Background: on a 12 g foam glider, one small piece fixes the tailplane under the boom and is also the skid on which the tail lands.

Requirements, in mm, measured up from the piece's underside and fore and aft from its middle:
- Go in from below by hand and hold by itself, against a 5 N pull on the tailplane.
- Catch on a rigid bar inside the boom: underside at 14.4, top at 15.7, ends at ±6.95, 2.5 wide, with its lower end edges chamfered.
- Pass through slots from ±6.15 to ±8.5 in the tailplane and to ±9.3 in the boom, about 2.4 wide at the bar and wider below.
- Stay below the foam fin, which is already glued on and closes the slots from above: its root slopes down aft, to 17.75 at 8.4 behind the middle, and its tab stands above the bar out to ±5.
- Press on the tailplane's recess, whose ceiling is at 1.0, over 22.2 × 5.2.
- Slide over floors and grass.
- 200,000 are needed a year.

It has to flex once, hold for good and scrape along floors, which suits polypropylene. It is injection moulded and parted on its centre plane, so the barbs are formed without side cores.

Two prongs, 1.4 mm thick and 14 mm apart, rise from a foot of 22 × 5 × 1.2 mm. Their barbs reach 0.8 mm inward and hook over the bar at 15.7 mm. On the way in each prong spreads 0.75 mm over a free length of 14.5 mm: 1.5 × 1.4 × 0.75 / 14.5² = 0.75% strain, which polypropylene takes easily. The barbs are sloped above to ride over the bar and square below, so a pull does not open them. They end at 17.7 mm, 0.05 below the fin at the rear prong, and the fin's foam gives if the piece is pushed in a little too far.

The foot's top is at 1.2 mm, 0.2 above the recess's ceiling, so it keeps the foam squeezed and the joint free of play. Its lower ends are bevelled by 0.4 mm for sliding. The prongs narrow upward by 1.5° a side, as their slots do.

CAD program (FreeCAD, mm):

```python
"""Tail clip."""

import math

import FreeCAD as App
import Part
from FreeCAD import Vector

DRAFT = 1.5
CLIP_FOOT = (22, 5, 1.2)
PRONG_GAP, PRONG_T, PRONG_W, BARB, BARB_H = 14, 1.4, 2.3, 0.8, 2  # its two prongs hook with square barbs over the ends of the bar in the boom, here called the keeper
KEEPER_Z = 14.4
KEEPER_T = 1.3


def tan(degrees):
    return math.tan(math.radians(degrees))


def prism(points, direction):
    return Part.Face(Part.makePolygon(points + points[:1])).extrude(direction)


def make_tail_clip():
    length, width, thick = CLIP_FOOT
    inner, outer, hook = PRONG_GAP / 2, PRONG_GAP / 2 + PRONG_T, KEEPER_Z + KEEPER_T
    profile = [(inner, thick), (outer, thick), (outer, hook + BARB_H), (inner + 0.2, hook + BARB_H), (inner - BARB, hook + 0.4),
               (inner - BARB, hook), (inner, hook)]
    prong = prism([Vector(x, -width / 2, z) for x, z in profile], Vector(0, width, 0))

    # the prongs taper as their slots do
    top = hook + BARB_H + 1
    low_y = PRONG_W / 2 + hook * tan(DRAFT)
    top_y = low_y - top * tan(DRAFT)
    profile = [(-low_y, 0), (low_y, 0), (top_y, top), (-top_y, top)]
    taper = prism([Vector(-length, y, z) for y, z in profile], Vector(2 * length, 0, 0))
    prong = prong.common(taper)

    # the foot is the tail skid
    profile = [(-length / 2 + 0.4, 0), (length / 2 - 0.4, 0), (length / 2, 0.4), (length / 2, thick), (-length / 2, thick), (-length / 2, 0.4)]
    foot = prism([Vector(x, -width / 2, z) for x, z in profile], Vector(0, width, 0))
    return foot.multiFuse([prong, prong.mirror(Vector(0, 0, 0), Vector(1, 0, 0))]).removeSplitter()


result = make_tail_clip()
Part.show(result)
```
